We need the shaft that takes 3 N m at 80 rpm out of a worm gearbox and into the first gear of a bag sealer's drive. The gearbox has a hollow shaft 63 mm long with a 14 mm bore and a 5 mm keyway that reaches 9.3 mm from the axis; counted forward from its middle, the gear's hub must sit at 37.5 to 60.5 mm, with a 12 mm bore that has a flat 5 mm from the axis, and the teeth push sideways with 118 N at 53.5 mm. Nothing else supports the shaft, it must not creep out of the gearbox either way, and there is 58 mm free behind the middle; 3,000 a year.

The two bores fix the diameters, and the 6 mm between gearbox and gear can hold a collar. So the shaft is turned from 18 mm C45 bar: 13.98 mm in the gearbox, a collar 18 mm across and 6 mm long, then 11.97 mm for the gear.

The collar stops against the hollow shaft in front, and a circlip groove just past the rear end holds it there with 0.2 mm of play. The collar's other face locates the gear. Both shoulders are undercut so that the parts seat square.

A key slot 25 mm long takes the torque in, and a flat along the whole 23 mm gear seat takes it out. The weakest place is the 11.6 mm undercut behind the gear. Before the flat is taken off, it sees 3000 / 306 = 10 MPa in torsion and 118 x 15.5 / 153 = 12 MPa in bending, which is little for C45.

CAD program (CadQuery, mm):

```python
"""Output shaft."""

import math
import cadquery as cq

HUB_SHAFT = 11.97
SHAFT_FLAT = 4.97
RELIEF_W = 1.3
RELIEF_DEEP = 0.2
CENTRE_D = 3
WHEEL_D = 49
SEAT_HALF = 28
GEAR_Y = SEAT_HALF
GEAR_L = 23
BOX_Y = 62
BOX_MID = 26.5
HOLLOW_HALF = 31.5
HOLLOW_KEYWAY = 9.3
OUTPUT_D = 13.98
OUTPUT_COLLAR = 18
KEY_W, KEY_L, KEY_FLOOR = 5, 25, 4  # DIN 6885 A 5 x 5
OUTPUT_GROOVE_D, OUTPUT_GROOVE = 13.4, (-HOLLOW_HALF - 1.2, -HOLLOW_HALF - 0.1)  # DIN 471 14 x 1


def turned(profile):
    """Revolves corners (diameter, z) about the z axis."""
    points = [(d / 2, z) for d, z in profile]
    return cq.Workplane("XZ").polyline(points).close().revolve(360, (0, 0, 0), (0, 1, 0))


def groove(d, start, end, outside=WHEEL_D):
    return cq.Workplane("XY", origin=(0, 0, start)).circle(outside / 2).circle(d / 2).extrude(end - start)


def relief(d, shoulder, way):
    """The undercut at the foot of a shoulder, on a diameter that runs on toward way."""
    return groove(round(d) - 2 * RELIEF_DEEP, shoulder, shoulder + way * RELIEF_W)


rear, front = OUTPUT_GROOVE[0] - 3, BOX_Y + BOX_MID - GEAR_Y
edge = 0.4

shaft = turned([
    (0, rear),
    (OUTPUT_D - 2 * edge, rear),
    (OUTPUT_D, rear + edge),
    (OUTPUT_D, HOLLOW_HALF),
    (OUTPUT_COLLAR, HOLLOW_HALF),
    (OUTPUT_COLLAR, front - GEAR_L),
    (HUB_SHAFT, front - GEAR_L),
    (HUB_SHAFT, front - edge),
    (HUB_SHAFT - 2 * edge, front),
    (0, front),
])

shaft_flat = cq.Workplane("XY", origin=(SHAFT_FLAT, 0, front - GEAR_L)).box(
    7 - SHAFT_FLAT, 12, GEAR_L, centered=(False, True, False)
)
keyway = (
    cq.Workplane("YZ", origin=(KEY_FLOOR, 0, 0))
    .slot2D(KEY_L, KEY_W, 90)
    .extrude(HOLLOW_KEYWAY - KEY_FLOOR)
)
centre_hole = turned([
    (0, rear),
    (CENTRE_D, rear),
    (0, rear + CENTRE_D / 2 / math.tan(math.radians(30))),
])

result = (
    shaft
    .cut(relief(OUTPUT_D, HOLLOW_HALF, -1))
    .cut(relief(HUB_SHAFT, front - GEAR_L, 1))
    .cut(groove(OUTPUT_GROOVE_D, *OUTPUT_GROOVE))
    .cut(shaft_flat)
    .cut(keyway)
    .cut(centre_hole)
)
```
